When a window cleaning robot works outside the pane, its remote signals through the glass to a receiver above the robot's floor, and this piece closes the hole between them. Measured in mm from the hole's axis and the glass, the hole is 8 wide through a floor from z = 18 to 20, and the receiver hangs in the middle of a circuit board whose underside is at z = 25.5 and which is screwed down afterwards. The board's supports, 5.4 and 3.4 across, stand at y = 9 and at y = −9, x = 3.5. Infrared must pass, the inside should stay hidden, splashes come from below, and 50,000 are made a year.

Infrared has to pass while the eye sees only a dark spot, so I use polycarbonate dyed dark but clear to infrared. The piece drops into the hole from inside. A plug 7.75 mm across at the top, tapering slightly, fills the 8 mm hole down to the floor's outer face. It is hollowed from behind, which leaves 1.4 mm for the signal to cross.

A flange of 11.6 x 10 mm, 1.4 mm thick, rests on the floor and fits between the board's supports. It keeps the window from falling through.

To hold it down I need no screw or glue. Two legs, 1.3 x 5 mm, rise from the flange to the board's underside at z = 25.5, and the board traps them when it is screwed on. They stand 5 mm either side of the axis, so the receiver hangs between them with a clear view.

CAD program (CadQuery, mm):

```python
"""Receiver window. Dark to the eye, clear to infrared; its two legs bear on the receiver board"""

import cadquery as cq

WALL = 2
RIB = 1.4
RIB_DRAFT = 0.6
FLOOR_Z = 18
EYEPIECE_D = 8
WINDOW_FLANGE = (11.6, 10)
EYE_BOARD_Z = 25.5

FLOOR_TOP = FLOOR_Z + WALL
FLANGE_TOP = FLOOR_TOP + RIB

flange = (
    cq.Workplane("XY", origin=(0, 0, FLOOR_TOP))
    .placeSketch(cq.Sketch().rect(*WINDOW_FLANGE).vertices().fillet(1.5))
    .extrude(RIB, taper=RIB_DRAFT)
)

# The YX plane faces down, so the plug and its recess narrow toward the floor
plug = (
    cq.Workplane("YX", origin=(0, 0, FLOOR_TOP))
    .circle((EYEPIECE_D - 0.25) / 2)
    .extrude(WALL, taper=2)
)
recess = (
    cq.Workplane("YX", origin=(0, 0, FLANGE_TOP))
    .circle((EYEPIECE_D - 2.8) / 2)
    .extrude(WALL, taper=2)
)

legs = (
    cq.Workplane("XY", origin=(0, 0, FLANGE_TOP))
    .pushPoints([(5, 0), (-5, 0)])
    .rect(1.3, 5)
    .extrude(EYE_BOARD_Z - FLANGE_TOP, taper=RIB_DRAFT)
)

result = flange.union(plug).cut(recess).union(legs)
```
